Propeller for a 50 g toy quadcopter, turning clockwise seen from above. Two per aircraft, 200,000 a year.
1. Thrust: 12.5 g in hover and about 17 g at 21,000 rpm, where the motor gives 1 mN m.
2. Shaft: plain, 0.8 mm, standing 5.5 mm out of the motor's top face. A child must be able to replace the propeller, and it must not fly off.
3. Room: at most 60 mm across and 12 mm above the motor's face. When the aircraft is folded, the next propeller lies parallel, its centreline 17 mm away. The blades then lie over the hull, which rises to 2 mm above the motor's face under their tips and curves down to below that face at its sides. The arm's claws, which hold the motor, stand 1 mm above that face and leave a 5.4 mm hole round the shaft.
4. It will hit walls, furniture and fingers.
5. The moulders accept no blade thinner than 0.7 mm in its middle; edges may be thinner.

Blades that hit furniture should bend and spring back, so I choose PP, moulded in one piece with the hub.

Two blades lie flat beside their neighbour when folded; at 9 mm their widest point clears it easily. The diameter is 54 mm. At 17 g the air passes the disc at about 5.5 m/s, while a 27 mm pitch at 350 turns a second advances 9.5 m/s. At 20 mm radius that leaves the blade about 5 degrees of attack, which suits a lightly cambered section.

The middle of the blade is 0.8 mm thick at the root and 0.7 mm at the tip, the moulders' limit, thinning to 0.25 mm at the trailing edge. Each blade weighs about 0.12 g and pulls with some 8 N at full speed, only 2 to 3 MPa at the root.

The hub is 4.2 mm across. Its 0.75 mm bore grips the shaft over 5 mm, less the lead-in, and starts 0.5 mm above the motor so that it can't rub.

The part in CadQuery (millimetres):

```python
"""Propeller CW. z = 0 is the ground that the aircraft stands on; the motor's top face is at z = 30."""

import math
import cadquery as cq

HEIGHT = 37
MOTOR_Z1 = 30
SHAFT_L = 5.5
PROP_D, PROP_PITCH, ROOT_ANGLE, BLADE_Z, HUB_D, HUB_BORE_D, HUB_Z0 = 54, 27, 32, 33.6, 4.2, 0.75, MOTOR_Z1 + 0.5
BLADE_ROOT_T, BLADE_TIP_T, BLADE_EDGE, BLADE_NECK_R, CAMBER = 0.8, 0.7, 0.25, 10, 0.04  # the shop moulds no blade whose middle is under 0.7
AEROFOIL = [(0, 0.3), (0.05, 0.85), (0.2, 1), (0.5, 1), (0.8, 1), (0.92, 0.75), (1, 0)]  # from the leading edge: share of the width, share of the swell over the edge's thickness
BLADE_ROWS = [(1.2, 3.2), (5, 5.2), (10, 8), (15, 9), (20, 8.1), (24, 5.9), (26.2, 3.4), (PROP_D / 2, 1.2)]  # radius, width
CW = -1
LEAD_IN = 0.3


def tan(degrees):
    return math.tan(math.radians(degrees))


def turned(*points):
    """A profile of (radius, z) revolved about z."""
    return cq.Workplane("XZ").polyline(points).close().revolve(360, (0, 0, 0), (0, 1, 0))


def blade_line(radius, width, hand):
    """A blade's mean line as (y, z), from its leading to its trailing edge; and how much its slope thickens it along z."""
    slope = min(PROP_PITCH / (2 * math.pi * radius), tan(ROOT_ANGLE))
    return [(hand * (0.5 - share) * width, BLADE_Z + ((0.5 - share) * slope + 4 * CAMBER * share * (1 - share)) * width) for share, _ in AEROFOIL], math.hypot(1, slope)


def propeller(hand):
    sections = []
    for radius, width in BLADE_ROWS:
        line, stretch = blade_line(radius, width, hand)
        swell = BLADE_ROOT_T + (BLADE_TIP_T - BLADE_ROOT_T) * radius / (PROP_D / 2) - BLADE_EDGE
        edge = BLADE_EDGE + swell * max(0, 1 - radius / BLADE_NECK_R)  # the neck is blunt where it leaves the hub
        thick = [edge + (BLADE_EDGE + swell - edge) * share for _, share in AEROFOIL]
        top, bottom = ([(y, z + way * stretch * t / 2) for (y, z), t in zip(line, thick)] for way in (1, -1))
        section = (
            cq.Workplane("YZ", origin=(radius, 0, 0))
            .spline(top)
            .lineTo(*bottom[-1])
            .spline(bottom[-2::-1], includeCurrent=True)
            .close()
        )
        sections.append(section.val())
    blade = cq.Workplane(obj=cq.Solid.makeLoft(sections))
    bore_r = HUB_BORE_D / 2
    hub = turned((0, HUB_Z0), (HUB_D / 2 - 0.4, HUB_Z0), (HUB_D / 2, BLADE_Z - 1.5), (HUB_D / 2, HEIGHT), (0, HEIGHT))
    bore = turned((0, HUB_Z0), (bore_r + LEAD_IN, HUB_Z0), (bore_r, HUB_Z0 + LEAD_IN), (bore_r, MOTOR_Z1 + SHAFT_L), (0, MOTOR_Z1 + SHAFT_L))
    return (
        hub.edges(">Z")
        .fillet(HEIGHT - BLADE_Z - 1.5)
        .union(blade)
        .union(blade.rotate((0, 0, 0), (0, 0, 1), 180))
        .cut(bore)
    )


result = propeller(CW)
```
